On a floor-cleaning robot, two tools are raised and lowered on pairs of parallel links, and this bracket ties the links' trailing ends to the tool's flat top plate. Measured from that plate, it holds two 8 mm cross pins: the lower one 17 mm up, and the other 30 mm higher and 20 mm further forward. The links run outside it, with 60.3 mm between their bush flanges, and on one of the tools a 16 mm wide actuator eye of 17 mm diameter sits midway on the lower pin, where it can pull up with 600 N if the tool jams. It works in spray and grit; each robot has two, so 2,000 a year.

A U of 3 mm S235 does the whole job: two cheeks for the pins and a base for the plate. It is laser cut and bent, so it needs no tool of its own. The pin holes are drilled and reamed in line after bending, because bending alone would not keep them aligned.

The cheeks are 60 mm apart outside, which leaves 0.15 mm of play to each link. A coat of some 0.08 mm on each cheek would take half of that, so the width at both pins is held to 59.5 to 60 mm, measured over the coating. Inside there are 54 mm for the actuator's eye. They rise 11 mm past the upper pin, and their rear corner slopes away, since that pin lies forward.

Four M5 screws hold the base, 13 mm each side of the middle. In a jam each cheek pulls with 300 N, 15.5 mm outside the screws: 4,650 N mm. The base is 43 mm wide without the holes, or 64.5 mm³, so it sees 72 MPa. Powder coating keeps the spray off. The pin holes are plugged while it is applied, since the same coat on their walls would leave 7.84 mm for an 8 mm pin; their bare steel is greased when the pins go in.

The part in build123d (millimetres):

```python
"""Tower. Takes the trailing ends of the links, on the deck and on the squeegee."""

from math import cos, radians, tan
from build123d import *

SIDES = (-1, 1)
UP = (0, 0, 1)
FRONT = (0, -1, 0)
RIGHT = (1, 0, 0)
BASE = (Align.CENTER, Align.CENTER, Align.MIN)


def pairs(*points):
    """Each point at -x and at +x."""
    return [(side * x, *rest) for x, *rest in points for side in SIDES]


SHEET, BEND_R = 3, 3  # bent brackets
CLEAR = {3: 3.4, 4: 4.5, 5: 5.5, 6: 6.6, 8: 9, 10: 11}  # ISO 273, medium
FORK_HALF = 30
PIN_D = 8
TOWER_PIN = 17
STAGGER = Vector(0, -20, 30)  # from a lower pin to the upper one
TOWER_SCREWS = pairs((13, -22), (13, 13))


def outline(corners, z=0, plane=Plane.XY):
    """A sketch of straight sides and round corners, z above the plane."""
    ends = []
    for a, (x, y, r), b in zip(corners[-1:] + corners[:-1], corners, corners[1:] + corners[:1]):
        at, p, q = Vector(x, y, z), Vector(x - a[0], y - a[1]).normalized(), Vector(b[0] - x, b[1] - y).normalized()
        half = radians(p.get_angle(q)) / 2
        points = (at - p * r * tan(half), at + (q - p).normalized() * r * (1 / cos(half) - 1), at + q * r * tan(half)) if r else (at,)
        ends.append([plane.from_local_coords(point) for point in points])
    edges = []
    for here, there in zip(ends, ends[1:] + ends[:1]):
        if len(here) > 1:
            edges.append(Edge.make_three_point_arc(*here))
        if (there[0] - here[-1]).length > 1e-5:
            edges.append(Edge.make_line(here[-1], there[0]))
    return Face(Wire(edges))


def stand(at, way=UP):
    """A place whose z points along way."""
    return Plane(at, z_dir=way).location if abs(Vector(way).X) > 1e-6 else Plane(at, RIGHT, way).location


def at_z(points, z, way=UP, plane=Plane.XY):
    """Places at the points of a plane, z above it."""
    return [plane.location * stand((x, y, z), way) for x, y in points]


def pegs(places, d, length, mode=Mode.ADD):
    with Locations(*places):
        Cylinder(d / 2, length, align=BASE, mode=mode)


def holes(places, d, depth):
    pegs(places, d, depth, Mode.SUBTRACT)


def folded(line, plane, start, end, t=SHEET):
    """Sheet bent along a line of points (u, v), with the metal on its left, from start to end along the plane's normal."""
    near, far = [], []
    for k, (u, v) in enumerate(line):
        ways = [(Vector(*b) - Vector(*a)).normalized() for a, b in zip(line, line[1:])][max(k - 1, 0):k + 1]
        p, q = ways[0], ways[-1]
        shift = Vector(-p.Y - q.Y, p.X + q.X) * (t / (1 + p.dot(q)))
        radii = (0, 0) if len(ways) == 1 else (BEND_R + t, BEND_R) if p.cross(q).Z > 0 else (BEND_R, BEND_R + t)
        near.append((u, v, radii[0]))
        far.append((u + shift.X, v + shift.Y, radii[1]))
    extrude(outline(near + far[::-1], start, plane), end - start, dir=plane.z_dir)


BACKWARD = Plane((0, 0, 0), RIGHT, FRONT)  # u is x, v is z, and w is -y


def across(*points, start=-150):
    """Places for holes along x through the points."""
    return [stand((start, p.Y, p.Z), RIGHT) for p in map(Vector, points)]


TOWER_PINS = [Vector(0, 0, TOWER_PIN), Vector(0, 0, TOWER_PIN) + STAGGER]

top = TOWER_PINS[1].Z + 11
with BuildPart() as tower:
    folded([(-FORK_HALF, top), (-FORK_HALF, 0), (FORK_HALF, 0), (FORK_HALF, top)], BACKWARD, -22, 32)
    extrude(outline([(-32, -1, 0), (22, -1, 0), (22, 24, 8), (-8, top, 10), (-32, top, 10)], plane=Plane.YZ), 40, both=True, mode=Mode.INTERSECT)
    holes(at_z(TOWER_SCREWS, 0), CLEAR[5], SHEET)
    holes(across(*TOWER_PINS), PIN_D, 300)

result = tower.part
```
